This hub joins a motorcycle's clutch lever to the ramp that lifts it 2.4 mm over 35°. Heights run from the ramp plate's upper face, toward the engine.
- Guides: 32 mm bore, full size to +4.2 mm; 12 mm bore, -22.2 to -8.8 mm.
- Ramp plate: 3 mm thick, with a 15 mm hole that has three flats 6.6 mm from the axis; 5 mm pegs stand 1.9 mm up on a 22 mm circle.
- Lever: the same hole, 2.5 mm thick, underside at +12.3 mm.
- Push rod: 8 mm, its end at +8.6 mm on an M6 adjuster that enters from below; its locknut bears at -29.2 mm.
- Stop plate: -27.2 to -25.2 mm, with flats 4.9 mm from the axis, above a 12 × 1 circlip.

Thrust is 1,000 N (1,500 N proof), lever torque 5.5 N·m. A rubber lip rides on the head. 40,000 yearly.

The lever has to stay on for good, so the hub is soft C10C steel: after the lever is on its three flats, a rim is staked over it to 16 mm diameter. Cold forging forms head, stem and hollow without undercuts.

The head is 31.92 mm and the stem 11.92 mm, both ground, with 0.08 mm of play in their bores. A ring-shaped hollow, 9 mm deep, clears the ramp's pegs and saves metal; the head bears on the plate inside and outside it. The lower key is 2.8 mm long, so it does not reach through the 3 mm plate.

A 9 mm socket guides the rod. The M6 thread runs 15 mm up the stem, whose weakest section there carries 1,500 N at under 25 MPa. Flats and a groove at its end take the stop plate and circlip.

A cone 1.2 mm high opens the rubber lip, but costs bearing length: at full lift 4.2 − 1.2 − 2.4 = 0.6 mm of the head stays guided. The long stem must then carry the side load.

The model, in CadQuery:

```python
"""Release hub. Its seat on the moving ramp is z = 0. Before staking, the rim is a tube of the same volume."""

from math import radians, tan
import cadquery as cq

DRAFT = 1.5
SHIFT_D = 12
BORE_D = 32
WEB_TOP = 29.5
LEAD_ANGLE = 30
RAMP_GAP = 2.2
RAMP_T = 3
RUN_PLAY, HUB_LEAD = 0.08, 1.2  # of the hub in both its bores; the cone that opens the grease seal's lip
RING_IN, RING_OUT, RING_DEPTH = 8.2, 13.8, 9  # the hub is hollow underneath, and bears on the moving ramp inside and outside its pegs
STEM_D, STEM_END, STEM_FLAT, FLAT_L = SHIFT_D, 8.5, 4.8, 5
KEY_D, KEY_FLAT, RIM_D, RIM_H, SOCKET_D, SOCKET_DEPTH = 14.8, 6.5, 16, 1.8, 9, 10  # socket for the engine's 8 mm push rod
CLIP_EDGE = 1
CLIP_GROOVE = 11.5
CLIP_SLOT = 1.1
ADJUSTER_D = 6
NOSE_HOLE = 5
STEM_THREAD = 15
LEVER_Z = 50
LEVER_T = 2.5
TAPER = tan(radians(DRAFT))
LEAD_TAPER = tan(radians(LEAD_ANGLE))
RAMP_FACE = WEB_TOP + RAMP_T
MOVING_FACE = RAMP_FACE + RAMP_GAP
HUB_SEAT = MOVING_FACE + RAMP_T
HUB_D, HUB_T, STEM_L, KEY_L = BORE_D - RUN_PLAY, LEVER_Z - HUB_SEAT, HUB_SEAT - STEM_END, RAMP_T - 0.2
SOCKET_FLOOR = HUB_T + LEVER_T + RIM_H - SOCKET_DEPTH
TUBE_D = 2 * KEY_FLAT - 0.2
TUBE_H = RIM_H * (RIM_D ** 2 - SOCKET_D ** 2) / (TUBE_D ** 2 - SOCKET_D ** 2)


def level(z):
    """A workplane at height z."""
    return cq.Workplane("XY", origin=(0, 0, z))


def three_flats(d, flat, z, height):
    """A round bar from z up, with three flats, so far from its axis."""
    triangle = level(z).polygon(3, 4 * flat).extrude(height).rotate((0, 0, 0), (0, 0, 1), 60)
    return level(z).circle(d / 2).extrude(height).intersect(triangle)


def circle_at(radius, z):
    """A test for the circular edge of this radius at height z."""
    return lambda e: e.geomType() == "CIRCLE" and abs(e.radius() - radius) < 1e-3 and abs(e.Center().z - z) < 1e-3


staked = True

top = HUB_T + LEVER_T
stem, r, lean = (STEM_D - RUN_PLAY) / 2, HUB_D / 2, RING_DEPTH * TAPER

# the hub's stem, lower key and hollow head, from the stem's end up
hub = (
    cq.Workplane("XZ")
    .polyline([
        (0, -STEM_L), (stem, -STEM_L), (stem, -KEY_L), (KEY_D / 2, -KEY_L), (KEY_D / 2, 0),
        (RING_IN, 0), (RING_IN + lean, RING_DEPTH), (RING_OUT - lean, RING_DEPTH), (RING_OUT, 0),
        (r - HUB_LEAD * LEAD_TAPER, 0), (r, HUB_LEAD), (r, HUB_T), (0, HUB_T),
    ])
    .close()
    .revolve(360, (0, 0, 0), (0, 1, 0))
)
hub = hub.edges().filter(circle_at(stem, -STEM_L)).fillet(0.3)
hub = hub.edges().filter(circle_at(stem, -KEY_L)).fillet(0.2)
hub = hub.edges().filter(circle_at(KEY_D / 2, -KEY_L)).fillet(0.4)
hub = hub.edges().filter(lambda e: abs(e.Center().z - RING_DEPTH) < 1e-3).fillet(2)
hub = hub.edges().filter(circle_at(r, HUB_T)).fillet(0.5)

# lower and upper key
hub = hub.cut(level(-KEY_L).circle(RING_IN).extrude(KEY_L).cut(three_flats(KEY_D + 1, KEY_FLAT, -KEY_L, KEY_L)))
hub = hub.union(three_flats(KEY_D, KEY_FLAT, HUB_T, LEVER_T))

# rim and socket
rim_d, rim_h = (RIM_D, RIM_H) if staked else (TUBE_D, TUBE_H)
hub = hub.union(level(top).circle(rim_d / 2).extrude(rim_h))
hub = hub.cut(level(SOCKET_FLOOR).circle(SOCKET_D / 2).extrude(top))
hub = hub.edges().filter(circle_at(SOCKET_D / 2, SOCKET_FLOOR)).fillet(0.5)
if staked:
    hub = hub.edges(">Z").fillet(0.6)

# bore, flats and clip groove of the stem
hub = hub.faces("<Z").workplane().cboreHole(NOSE_HOLE, ADJUSTER_D, STEM_THREAD)
hub = hub.cut(level(-STEM_L).circle(STEM_D).extrude(FLAT_L).cut(three_flats(STEM_D, STEM_FLAT, -STEM_L, FLAT_L)))
hub = hub.cut(level(CLIP_EDGE - STEM_L).circle(STEM_D).circle(CLIP_GROOVE / 2).extrude(CLIP_SLOT))

result = hub
```
